For the top of an outdoor robot we want a flat panel that carries the markers a drone steers by, 200 a year. Positions are across and rearward from the robot's middle. The panel rests on four posts with M3 threads, at ±89, -115 and ±89, 230, all at one height, 14 mm above a plastic hood. The markers need at least 330 x 180 mm, facing up. A lifting bar arches over the panel; its legs, 9.5 mm round, stand at ±161, -58 and nothing may touch them. A satellite aerial lies under the hood at 0, 215 and has to receive through the panel. Every gram is flown, and there is no load beyond wind and the odd knock. Sun, rain and dew reach both sides.

The aerial settles the material: metal would shade it, so the panel is phenolic laminate. It also comes flat and stiff in thin sheet, and at 2 mm this panel weighs about 220 g, half of what aluminium would.

It measures 214 x 378 mm, more than the markers need, so that it covers all four posts with 11 mm or more to spare beyond their centres, and leaves 339 mm clear between the screw heads. On each side 49 mm stay free to the legs of the lifting bar. The corners are rounded to 16 mm, so that a knock doesn't chip them.

Four 3.4 mm holes take M3 screws into the posts. Two more holes of the same size lie near the rear edge, 38 and 48 mm off the middle.

Outline and holes are cut on a router from sheet taped to the table, in one setting and without a tool of its own.

The model, in build123d:

```python
"""Marker plate."""

from build123d import *

CLEAR = {3: 3.4, 4: 4.5, 5: 5.5, 8: 8.2}  # clearance holes
MARKER_X, MARKER_Y, MARKER_T, MARKER_R, MARKER_SPARE = 107, (-137, 241), 2, 16, ((38, 232), (48, 232))
POST_X = 89
POST_Y = (-115, 230)
SIDES = (1, -1)  # left, right


def paired(x, ys):
    """Points on both sides of the middle."""
    return [(s * x, y) for y in ys for s in SIDES]


POSTS = paired(POST_X, POST_Y)


def marker_outline():
    with BuildSketch() as outline:
        with Locations((0, sum(MARKER_Y) / 2)):
            RectangleRounded(2 * MARKER_X, MARKER_Y[1] - MARKER_Y[0], MARKER_R)
    return outline.sketch


with BuildPart() as plate:
    extrude(marker_outline(), MARKER_T)
    with Locations([(x, y, MARKER_T) for x, y in (*POSTS, *MARKER_SPARE)]):
        Hole(CLEAR[3] / 2)

result = plate.part
```
